The rear axle of a 110 kg indoor robot rocks 2° either way on a lengthwise pin under the chassis. This part holds one end of the pin. Datum: the pin's axis and the axle's middle plane.

- Pin: 12 mm diameter, 80 mm long, centred on the middle plane. It must not turn or creep out.
- Chassis: its underside lies 31.5 mm above the axis. The plate is 9.5 mm thick and has 6.6 mm holes for M6 screws, 42 mm to either side of the axis and 32.45 mm from the middle plane.
- Axle: its bush flanges end 26 mm from the middle plane.
- Wheel motors pass 22 mm below the axis and rock with the axle.
- Load: 1.0 kN upward or 450 N downward, with up to 370 N along the pin, from the robot's weight and the wheels' peak pull. When the robot turns or moves sideways, the axle's two wheels pull against each other, and the load is up to 1.25 kN level across the pin.
- 50 a year.

The part is a short bracket loaded mainly in its own plane, so a flat piece of 12.7 mm 6061-T6 plate does it: cut by laser, then reamed and tapped.

The thickness fits the pin. With 0.1 mm of play to the bush flange, the outer face lies 38.8 mm out, and the pin's end at 40 mm still passes through. It also leaves over 3 mm of metal on each side of the M6 threads in the top edge.

An upward load presses the part against the chassis. A downward one bends it between the screws: 450 N x 84 mm / 4 = 9.5 N m. Counting only the 25.5 mm above the bore, that is 7 MPa. The pull along the pin adds 370 x 31.5 / (102 x 12.7² / 6) = 4 MPa. The load across the pin gives only 1250 x 31.5 / (12.7 x 102² / 6) = 2 MPa. The two M6 screws, tightened to 10 N m, clamp with about 8 kN each, and at a friction of 0.15 they hold 2.4 kN against sliding.

The outline tapers downward and ends 14 mm below the axis, clear of the motors, with 8 mm of metal under the bore. An M5 set screw from below locks the pin.

CAD program (CadQuery, mm):

```python
"""Axle hanger. Origin on the pin's axis, in the middle of the plate's thickness, 32.45 mm from the axle's middle plane; y points up, z along the pin."""

import cadquery as cq

PITCH = {2: 0.4, 2.5: 0.45, 3: 0.5, 4: 0.7, 5: 0.8, 6: 1, 8: 1.25}  # coarse threads, ISO 261
WHEEL_D = 152
BLOCK_UP = 37.5
CHASSIS_Z = 157.5
BEAM_H = 25
BEAM_Z = WHEEL_D / 2 + BLOCK_UP
AXLE_GAP = CHASSIS_Z - BEAM_Z - BEAM_H
PIVOT_BUSH = (12, 14, 15, 20, 1)
HANGER_T = 12.7
HANGER_DROP = 14
HANGER_SCREW_Y = 42
HANGER_H = AXLE_GAP + BEAM_H / 2


def tapped(body, plane, places, d, depth):
    """Blind threads, with the tap drill two pitches deeper."""
    return (
        body.copyWorkplane(plane)
        .pushPoints(places).circle(d / 2).cutBlind(depth)
        .copyWorkplane(plane)
        .pushPoints(places).circle((d - PITCH[d]) / 2).cutBlind(depth + 2 * PITCH[d])
    )


half = HANGER_SCREW_Y + 9
hanger = (
    cq.Workplane("XY")
    .polyline([(-half, HANGER_H), (-half, HANGER_H - 20), (-12, -HANGER_DROP), (12, -HANGER_DROP), (half, HANGER_H - 20), (half, HANGER_H)])
    .close()
    .extrude(HANGER_T / 2, both=True)
)
hanger = hanger.edges("|Z").edges(">>Y[1]").fillet(6)
hanger = hanger.edges("|Z").edges("<Y").fillet(10)
hanger = hanger.cut(cq.Workplane("XY").circle(PIVOT_BUSH[0] / 2).extrude(HANGER_T, both=True))

# a set screw locks the pivot pin
hanger = (
    hanger.copyWorkplane(cq.Workplane("XZ", origin=(0, -HANGER_DROP, 0)))
    .circle(5 / 2)
    .cutBlind(-HANGER_DROP)
)
top = cq.Workplane("XZ", origin=(0, HANGER_H, 0))
hanger = tapped(hanger, top, [(s * HANGER_SCREW_Y, 0) for s in (-1, 1)], 6, 12)

result = hanger
```
